This part is the knob on the crank of a hand-driven hole cutter. The palm stays still on it while the crank goes round beneath.

Datum: the crank's end face, with z up along the axis of its upright end.

- The crank is 9 mm rod, straight for 48 mm below the datum.
- A screw in the crank's end has a plain shoulder 5.94 mm in diameter, from z = 0 to z = 12.2 mm. Its head is 10 mm across and 3.5 mm high, and ends at z = 15.7 mm. Under its head lies a washer 18 mm across and 1.6 mm thick, whose lower face is at z = 10.6 mm.
- The part must turn freely between the crank's end and the washer, and must not come off.
- Load: about 30 N sideways from the hand, plus a light press down.
- Damp, gritty hands.
- 20,000 a year.

A palm turns most easily round a ball, and 42 mm fills the hand. I set its centre 0.5 mm below the crank's end, so the push acts close to the bearing and hardly tips the knob.

A web 10.2 mm thick sits on the crank's end and turns on the screw's shoulder, in a bore of 6.2 to 6.5 mm. Under the washer at 10.6 mm it has 0.4 mm of end play. Below the web the rod runs up inside a slightly tapered bore, which steadies the ball. A recess in the top, 19 mm across and 7.3 mm deep, takes the washer and the screw's head. The ball's flat top is at 17.5 mm, so the head lies 1.8 mm below it. With the ball 3 mm lower and a recess of only 4.3 mm, the top would be at 14.5 mm, and the head would stand 1.2 mm proud and rub the palm as the crank turns.

Compression-moulded phenolic is hard, stands damp and needs no paint. A solid ball would cure slowly in the middle, so a ring-shaped core from below thins it. The mould parts at the equator, where I allow a band 0.2 mm proud for the seam. Top and bottom are flat, and every bore draws straight up or down.

The part in FreeCAD (millimetres):

```python
"""Ball. z = 0 is its centre, 0.5 mm below the crank's end.

CRANK_TOP and BALL_H are the heights of that end and that centre on the whole hole cutter; only their difference counts here.
"""

import FreeCAD as App
import Part
from FreeCAD import Vector

CRANK_D = 9
CRANK_TOP = 203
BALL_D, BALL_H, BALL_FLATS, BALL_RECESS, BALL_SEAM = 42, 202.5, (-17.5, 18), (19, 7.3), (0.2, 0.8)  # the recess sinks the screw's head


def turned(*corners):
    """The outline (radius, height) revolved about z."""
    points = [Vector(r, 0, z) for r, z in corners]
    outline = Part.makePolygon(points + points[:1])
    return Part.Face(outline).revolve(Vector(0, 0, 0), Vector(0, 0, 1), 360)


(bottom, top), (recess, deep), web = BALL_FLATS, BALL_RECESS, CRANK_TOP - BALL_H

seam = [
    Part.makeCylinder(BALL_D / 2 + BALL_SEAM[0], BALL_SEAM[1] / 2, Vector(0, 0, 0), Vector(0, 0, side))
    for side in (1, -1)
]
flats = Part.makeCylinder(BALL_D, top - bottom, Vector(0, 0, bottom))
bore = turned(
    (0, bottom),
    (CRANK_D / 2 + 0.6, bottom),
    (CRANK_D / 2 + 0.15, web),
    (3.1, web),
    (3.25, top - deep),
    (recess / 2, top - deep),
    (recess / 2 + 0.2, top),
    (0, top),
)
cored = turned((7.3, bottom), (10.7, bottom), (10.3, web), (7.7, web))
cored = cored.makeFillet(1.2, max(cored.Faces, key=lambda face: face.CenterOfMass.z).Edges)

ball = Part.makeSphere(BALL_D / 2).multiFuse(seam).common(flats).cut(bore).cut(cored)

result = ball
Part.show(result)
```
